A robot's shoulder bearing has to be locked on its hub, and the grease behind it sealed in. One ring shall do both. The hub has an M70 × 1 male thread that starts at the upper arm's face, and the bearing's inner ring begins 10.2 mm from that face and reaches 83.7 mm in diameter. A lip seal of 80 × 100 × 7 mm, fixed in the housing, lies between 1.2 and 8.2 mm from the same face. The joint swings back and forth at up to 30 rpm in grease and must stay tight under 174 N m of tilt. The ring goes on before the arm is fitted; 300 are wanted each year.

The ring has to press on the bearing and on nothing else. I make it 9.7 mm long, so it stops 0.5 mm short of the arm's face and all its clamping force goes into the inner ring.

Its outside is 80 mm, the size of the seal's lip, and stays within the inner ring's 83.7. The lip's whole 7 mm lies on plain rim. A lip would wear a track in soft metal, so the ring is turned in C45, hardened, and ground on the rim. Outer edges have 0.7 mm chamfers, which help it into the seal.

Flats or slots for a spanner would break the sealing surface. Four holes in the end face, 2.5 mm across and 3 deep on a 75 mm circle, take a pin spanner instead.

As the joint swings, a bare thread could work loose and let grease creep along it, so the ring goes on with medium thread locker. To keep its face, 70 to 80 mm across, from lifting on one side under 174 N m of tilt takes about 10 kN. At a friction of 0.15 that is 120 N m on the spanner, which needs four hardened pins, with 800 N on each.

The part in FreeCAD (millimetres):

```python
"""J2 seal sleeve. The upper arm's face lies at z = -50, and the bearing's inner ring begins at z = -39.8."""

import math
import FreeCAD as App
import Part
from FreeCAD import Vector

Z = Vector(0, 0, 1)
CUP_WIDTH, CUP_LENGTH, CUP_PROUD = 14, 44, 6.2
BEARING_BORE, BEARING_WIDTH = 70, 13
SEAL_BORE = 80
J2_Y = -32
ARM_FLOOR = -82  # where the hubs meet the upper arm, from the robot's middle plane; this part's z = 0 lies at -32 from there
HUB_SHOULDER = 3
NIP_GAP = 0.5  # the seal sleeve stops so far short of the upper arm, and bears on the bearing's inner ring alone
SPANNER_HOLE = (2.5, 3)


def polar(r, angle):
    return r * math.cos(math.radians(angle)), r * math.sin(math.radians(angle))


def ring(count, circle, z):
    return [Vector(*polar(circle / 2, 360 * k / count), z) for k in range(count)]


def lathe_outline(low, top, outside, inside, chamfer, mouth):
    """The half section as (r, z), up the outside and down the inside."""
    return [
        (outside - chamfer, low), (outside, low + chamfer),
        (outside, top - chamfer), (outside - chamfer, top),
        (inside + mouth, top), (inside, top - mouth),
        (inside, low + mouth), (inside + mouth, low),
    ]


def turned(outline):
    points = [Vector(r, 0, z) for r, z in outline]
    section = Part.Face(Part.makePolygon(points + points[:1]))
    return section.revolve(Vector(0, 0, 0), Z, 360)


cup_bottom = CUP_PROUD + CUP_WIDTH - CUP_LENGTH
bearing_z = cup_bottom - HUB_SHOULDER - BEARING_WIDTH
hub_face = ARM_FLOOR - J2_Y


def seal_sleeve():
    """A lock ring: a pin spanner screws it onto the hub, against the bearing's inner ring. The lip seal runs on its hardened and ground rim."""
    low, top, (d, depth) = hub_face + NIP_GAP, bearing_z, SPANNER_HOLE
    sleeve = turned(lathe_outline(low, top, SEAL_BORE / 2, BEARING_BORE / 2, 0.7, 0.3))
    holes = [Part.makeCylinder(d / 2, depth, spot, Z) for spot in ring(4, (BEARING_BORE + SEAL_BORE) / 2, low)]
    return sleeve.cut(holes)


result = seal_sleeve()
Part.show(result)
```
